In a track robot's wheels, a 20 mm thick acetal disc is sandwiched between two acetal drum webs, 12 mm each. Torque has to reach the metal hub for years, although acetal creeps under steady pressure.

- Four of these parts sit in each wheel, on a 68 mm circle, in 10.2 mm holes through the whole 44 mm stack.
- The hub's aluminium flange closes one end of the stack, and a 3 mm steel ring the other.
- An M6 screw passes through each part from the ring into the flange, tightened to about 6 kN.
- Peak torque is 60 Nm on a driven wheel, in both directions: 441 N on each part.
- The wheels run wet with dilute peroxide.
- 480 are needed a year.

If the screws squeezed the acetal, their grip would fade as it creeps. A metal sleeve as long as the stack, 44 mm, takes the clamping force instead and stands as a solid peg on the hub's flange.

Friction at the flange then carries the torque: 6 kN × 0.15 = 900 N, twice the 441 N asked. The acetal only pushes sideways on the sleeve. On a 10 mm outside diameter and the 20 mm disc, that is 441 / 200 = 2.2 MPa.

The bore is 6.6 mm, clearance for M6, and leaves a 1.7 mm wall. Small 0.3 mm chamfers help assembly and keep most of the end face for the clamping force.

Stainless 304 stands the wet. Drawn bar already has the outside diameter, so the lathe only faces, chamfers and drills it.

The model, in CadQuery:

```python
"""Wheel sleeve. The wheel screws clamp it to the hub's flange; it drives the acetal, which would creep out of a friction grip."""

import cadquery as cq

CLEAR = {3: 3.4, 4: 4.5, 5: 5.5, 6: 6.6, 8: 9}  # clearance holes
DISC_T = 20
DRUM_BOSS = 4
DRUM_WEB = 8
WHEEL_FACE = DISC_T / 2 + DRUM_BOSS + DRUM_WEB
WHEEL_SLEEVE_D = 10

outside = WHEEL_SLEEVE_D
bore = CLEAR[6]
length = 2 * WHEEL_FACE
edge = 0.3

result = (
    cq.Workplane("XY")
    .circle(outside / 2)
    .circle(bore / 2)
    .extrude(length)
    .faces("<Z or >Z")
    .edges()
    .chamfer(edge)
)
```
